- Holds a bought aerator insert in a faucet's outlet; users unscrew it to clean off scale.
- Datum: the outlet ring's outer face, Ø22 mm, on which the sleeve seats. "Up" is into the spout.
- Outlet ring: M18 x 1 thread for 4 mm up, then a relief, and a sealing shoulder at 5 mm.
- Insert: Ø14.2 mm, 10.5 mm long, with a Ø12.6 mm end standing 0.7 mm further down. Its top must sit at 3.45 mm up.
- Washer on the insert: Ø15.6 mm, 1.8 mm thick, squeezed against the shoulder.
- The stream must leave without touching the sleeve.
- Hard water to 70 °C; nickel look to match a Ø22 mm spout.
- Yearly need: 60,000.

The sleeve carries a fine thread that is undone often, so it is turned from brass CW617N and nickel plated, with the thread masked.

Outside it is 22 mm across, to run on from the spout, and 11 mm long, which gives fingers something to grip. The M18 x 1 neck stands 4.5 mm up, 0.5 mm short of the ring's shoulder, so the sleeve seats on its face. A 1 mm relief at the neck's root lets it do so.

Inside, a lip of 12.8 mm carries the insert 7.05 mm below the datum, which puts its top at 3.45 mm. The bore is 14.3 mm, and opens to 15.8 mm at the top for the washer. Below the lip the mouth flares to 16 mm, clear of the stream.

CAD program (CadQuery, mm):

```python
"""Aerator sleeve."""

import cadquery as cq

EDGE = 0.4  # chamfer on cut edges
PLAY = 0.1  # added to the diameter of the insert's bore, and to the radius of the washer's seat
TUBE_D = 22
AERATOR_D, AERATOR_PITCH, SLEEVE_H, SLEEVE_NECK, RELIEF_W = 18, 1, 11, 4.5, 1  # M18 x 1 aerator thread
INSERT_D, INSERT_L, INSERT_TOP, LIP_D, MOUTH_D = 14.2, 10.5, 3.45, 12.8, 16
AERATOR_WASHER = (15.6, 11, 1.8)
LIP_Z = INSERT_TOP - INSERT_L

sleeve = (
    cq.Workplane("XY")
    .circle(TUBE_D / 2)
    .extrude(-SLEEVE_H)
    .edges("%CIRCLE")
    .chamfer(EDGE / 2)
    .faces(">Z")
    .workplane()
    .circle(AERATOR_D / 2 - 0.7 * AERATOR_PITCH)  # thread relief
    .extrude(RELIEF_W)
    .faces(">Z")
    .workplane()
    .circle(AERATOR_D / 2)
    .extrude(SLEEVE_NECK - RELIEF_W)
    .faces(">Z")
    .edges()
    .chamfer(EDGE)
)

# flared mouth, lip under the insert, seat of the washer
bore = (
    cq.Workplane("XZ")
    .polyline([
        (0, -SLEEVE_H),
        (MOUTH_D / 2, -SLEEVE_H),
        (LIP_D / 2, LIP_Z - 1),
        (LIP_D / 2, LIP_Z),
        ((INSERT_D + PLAY) / 2, LIP_Z),
        ((INSERT_D + PLAY) / 2, INSERT_TOP),
        (AERATOR_WASHER[0] / 2 + PLAY, INSERT_TOP),
        (AERATOR_WASHER[0] / 2 + PLAY, SLEEVE_NECK),
        (0, SLEEVE_NECK),
    ])
    .close()
    .revolve(360, (0, 0, 0), (0, 1, 0))
)

result = sleeve.cut(bore)
```
